Inside a coffee machine, water comes down out of a pressure switch and must turn sideways into the heater in very little room. Datum: the point where the two spigots' axes cross at a right angle.

- Switch spigot: points down, shoulder 30 above the datum, 20 long, 11 across with an 11.5 bead
- Heater spigot: points at the datum, shoulder 41 to the side, 20 long, 10.6 across with an 11.5 bead
- Stretch on the spigots: 1 to 15%
- Each end needs a straight stretch for a 7 mm spring clip behind the bead
- Must come off by hand for descaling
- Heater spigot at about 115 °C; drinking water, about 3 kPa
- 3,000 a year

Between spigot tips and corner there are only 10 mm one way and 21 mm the other. A bent length of hose would kink in that, so the turn has to be moulded. Silicone takes the heat, suits drinking water and stretches over the beads by hand.

The bore is 10 mm: 10% of stretch on the switch's spigot, 6% on the heater's, 15% over the beads. Both legs are 15 mm outside, a 2.5 mm wall, and straight all the way, so the clips sit evenly. They reach 30 and 40 mm from the corner, up to the switch's shoulder and within 1 mm of the heater's.

The two bores meet in a plain mitre, so two straight cores form them and pull out along the legs. The mitre's outer corner would break through the legs' outline. A ball of 9 mm radius round the corner keeps 1.9 mm of wall there.

The model, in OpenSCAD:

```openscad
/* Elbow. */

$fn = 96;

FEED_BORE = 10;
FEED_D = 15;
SENSOR_Z = -261;  // height of the switch's middle, from the same level as HEATER_Z
SENSOR_NECK = 25;  // the drop from there to its spigot's shoulder
HEATER_Z = -336;
INLET_Z = 20;
ELBOW_OUT = 40;
ELBOW_UP = SENSOR_Z - SENSOR_NECK - HEATER_Z - INLET_Z;

// The two bores of the elbow, mitred at its corner.
module elbow_bores() {
    reach = 2 * ELBOW_OUT;

    cylinder(h = reach, d = FEED_BORE);
    rotate([-90, 0, 0])
        cylinder(h = reach, d = FEED_BORE);

    // the mitred corner, where the two bores cross
    intersection() {
        cylinder(h = 2 * FEED_BORE, d = FEED_BORE, center = true);
        rotate([-90, 0, 0])
            cylinder(h = 2 * FEED_BORE, d = FEED_BORE, center = true);
    }
}

difference() {
    union() {
        sphere(r = FEED_D / 2 + 1.5);
        cylinder(h = ELBOW_UP, d = FEED_D);
        rotate([-90, 0, 0])
            cylinder(h = ELBOW_OUT, d = FEED_D);
    }
    elbow_bores();
}
```
